Two concentric gold-plated tracks on a circuit board, a common ring at radius 6.4 and a ring of segments at 8.3, have to be joined by a contact that turns with a plastic disc. The disc's face runs 1.2 mm above the board. From the axis, with x along the motion and y outward, two 1.1 mm studs stand on the disc at (−4.8, 6.1) and (−2.6, 6.1), and the contact must stay within the disc's 19.6 diameter. It turns both ways at up to 100 rpm and carries only signal current. The toy uses it in three places, which makes 300,000 a year; in one of them the studs sit 0.4 further out, on tracks to match.

Signal contacts need a springy metal that doesn't tarnish quickly, so I stamp this from phosphor bronze strip, 0.15 thick.

The base is 4.4 by 3.3, with two 1.2 holes for the studs, whose ends are staked over it. Two holes also keep it from turning. From the base run two fingers, each 1 mm wide, parted by a slot so that each finds its own track. Their knees touch 4 mm along x, at y = 5.0 and 7.3, which is just where the radii are 6.4 and 8.3.

The fingers slope down by 12 degrees and turn up again beyond the knee, with 0.6 radii, so they slide both ways without digging in. Over about 5.5 mm a finger's stiffness is 3 × 110,000 × 0.00028 / 5.5³ = 0.56 N/mm, so 0.1 of axial play changes its pressure by only 0.06 N. The shape is the fitted one; the free fingers are set steeper for their pressure.

The model, in FreeCAD:

```python
"""Wiper. Its base lies under z = 0; two joined fingers reach down to the board."""

import math
import FreeCAD as App
import Part
from FreeCAD import Vector

TRACK_R = (6.4, 8.3)  # common ring and segments
WIPER_T, WIPER_GAP, WIPER_BASE, WIPER_REACH, WIPER_FINGER = 0.15, 1.2, (-5.9, -1.5), 4, 1
WIPER_STAKES = (-4.8, -2.6)
STAKE_D = 1.1


def polar(r, angle, about=(0, 0)):
    return about[0] + r * math.cos(math.radians(angle)), about[1] + r * math.sin(math.radians(angle))


def slope(angle):
    return math.tan(math.radians(angle))


def wiper_lanes():
    return [math.sqrt(r * r - WIPER_REACH ** 2) for r in TRACK_R]


def wiper_bend():
    """The fingers' slope, and the radius of their two bends."""
    return math.degrees(math.atan2(WIPER_GAP - WIPER_T, WIPER_REACH - WIPER_BASE[1] - 0.6)), 0.6


def wiper_path():
    """The corners of the strip's middle line: heel, root, knee and tip."""
    angle, r = wiper_bend()
    knee = WIPER_GAP - WIPER_T / 2 + (r + WIPER_T / 2) * (1 / math.cos(math.radians(angle)) - 1)
    root = WIPER_REACH - (knee - WIPER_T / 2) / slope(angle)
    return [(WIPER_BASE[0], -WIPER_T / 2), (root, -WIPER_T / 2), (WIPER_REACH, -knee), polar(1, angle, (WIPER_REACH, -knee))]


def wiper_side(offset, y):
    """The points of one side of the strip, at an offset above its middle line."""
    angle, r = wiper_bend()
    heel, root, knee, tip = wiper_path()
    middle = r + WIPER_T / 2
    root_centre = (root[0] - middle * slope(angle / 2), root[1] - middle)
    knee_centre = (knee[0], knee[1] + middle / math.cos(math.radians(angle)))
    points = [(heel[0], heel[1] + offset)]
    points += [polar(middle + offset, 90 - angle * k / 2, root_centre) for k in range(3)]
    points += [polar(middle - offset, 270 + angle * k, knee_centre) for k in (-1, 0, 1)]
    points.append(polar(offset, angle + 90, tip))
    return [Vector(u, y, v) for u, v in points]


def side_edges(p):
    return [
        Part.LineSegment(p[0], p[1]).toShape(),
        Part.Arc(p[1], p[2], p[3]).toShape(),
        Part.LineSegment(p[3], p[4]).toShape(),
        Part.Arc(p[4], p[5], p[6]).toShape(),
        Part.LineSegment(p[6], p[7]).toShape(),
    ]


lanes, end = wiper_lanes(), WIPER_BASE[1]
near, far = lanes[0] - WIPER_FINGER / 2, lanes[1] + WIPER_FINGER / 2

# bent strip
lower, upper = wiper_side(-WIPER_T / 2, near), wiper_side(WIPER_T / 2, near)
outline = Part.Wire(
    side_edges(lower)
    + [Part.LineSegment(lower[-1], upper[-1]).toShape()]
    + side_edges(upper)[::-1]
    + [Part.LineSegment(upper[0], lower[0]).toShape()]
)
wiper = Part.Face(outline).extrude(Vector(0, far - near, 0))

# gap between the fingers
gap = Part.makeBox(2 * WIPER_REACH - end, far - near - 2 * WIPER_FINGER, 3, Vector(end, near + WIPER_FINGER, -2))

# stake holes
holes = [Part.makeCylinder(STAKE_D / 2 + 0.05, 1, Vector(u, sum(lanes) / 2, -0.5)) for u in WIPER_STAKES]

result = wiper.cut([gap] + holes)
Part.show(result)
```
